A motor joint has to be seated in the mouth of a robot's tubular upper arm. The joint has a 72 mm head and, behind it, a 58 mm body; six M3 screws on a 66 mm circle come through the head and stand 4.8 mm out of its rear face, where there is also a 3 mm dowel hole on that circle. The tube is bored 90 mm to a ledge, behind which it narrows to 76 mm; the ledge has six M3 threads and a 3 mm dowel hole on an 83 mm circle. Seen from the mouth and counted anticlockwise, the joint's screws stand at 30° and every 60° from there, and its dowel hole at 180°; the ledge's threads lie at 0° and every 60° from there, and its dowel hole at 30°. The joint twists the arm with up to 70 N·m, and the level arm bends it with about 42 N·m. Arms per year: 100.

The joint's screws sit on a 66 mm circle, but the tube is open to 76 mm there. Something must bridge the two circles, and a separate ring leaves the tube free to be bored wide behind it.

It is turned from 6061 bar, so the rim that centres it in the tube and the bore round the joint's body run true, then drilled and tapped on the mill. The rim is 89.92 mm for the 90 mm bore, and the hole is 58.1 mm for the body.

At 6 mm thick it takes the joint's 4.8 mm of thread, 1.6 diameters. The twist puts 70 / 0.033 / 6 = 354 N on each inner screw.

Cap-head screws on the outer circle reach in to a radius of 38.75 mm and miss the joint's head, 36 mm in radius, by 2.75 mm, so they need no counterbores. A reamed dowel hole on each circle fixes the angle of joint to ring and of ring to tube.

The part in CadQuery (millimetres):

```python
"""Arm ring. Seats the motor joint in the mouth of the upper arm; z = 0 is the face under the joint's head, and +z points out of the mouth."""

import cadquery as cq

ARM_RING_D = 90
ARM_RING_T = 6
ARM_RING_PCD = 83
RING_DOWEL_AT = 30  # the dowel between the ring and the tube, in degrees
MEDIUM = dict(pcd=66, body=58, dowel=3, mount=(3, 6, 30))
WIDE_FIT = 0.08
SEAT_DOWEL_AT = 180
CLEAR = {3: 3.4}

bore, r = MEDIUM["body"] / 2 + 0.05, (ARM_RING_D - WIDE_FIT) / 2
mount_d, mount_count, _ = MEDIUM["mount"]
inner, outer = cq.selectors.RadiusNthSelector(0), cq.selectors.RadiusNthSelector(-1)

seat = cq.Workplane("XY").circle(r).circle(bore).extrude(-ARM_RING_T)
seat = seat.faces(">Z").edges(inner).chamfer(0.5)
seat = seat.faces(">Z").edges(outer).chamfer(0.3)
seat = seat.faces("<Z").edges(outer).chamfer(0.5)
seat = seat.faces("<Z").edges(inner).chamfer(0.3)

seat = (
    seat.faces(">Z").workplane(origin=(0, 0, 0))
    .polarArray(MEDIUM["pcd"] / 2, 180 / mount_count, 360, mount_count).hole(mount_d)
    .polarArray(ARM_RING_PCD / 2, 0, 360, 6).hole(CLEAR[3])
    .polarArray(MEDIUM["pcd"] / 2, SEAT_DOWEL_AT, 360, 1).hole(MEDIUM["dowel"])
    .polarArray(ARM_RING_PCD / 2, RING_DOWEL_AT, 360, 1).hole(MEDIUM["dowel"])
)

result = seat
```
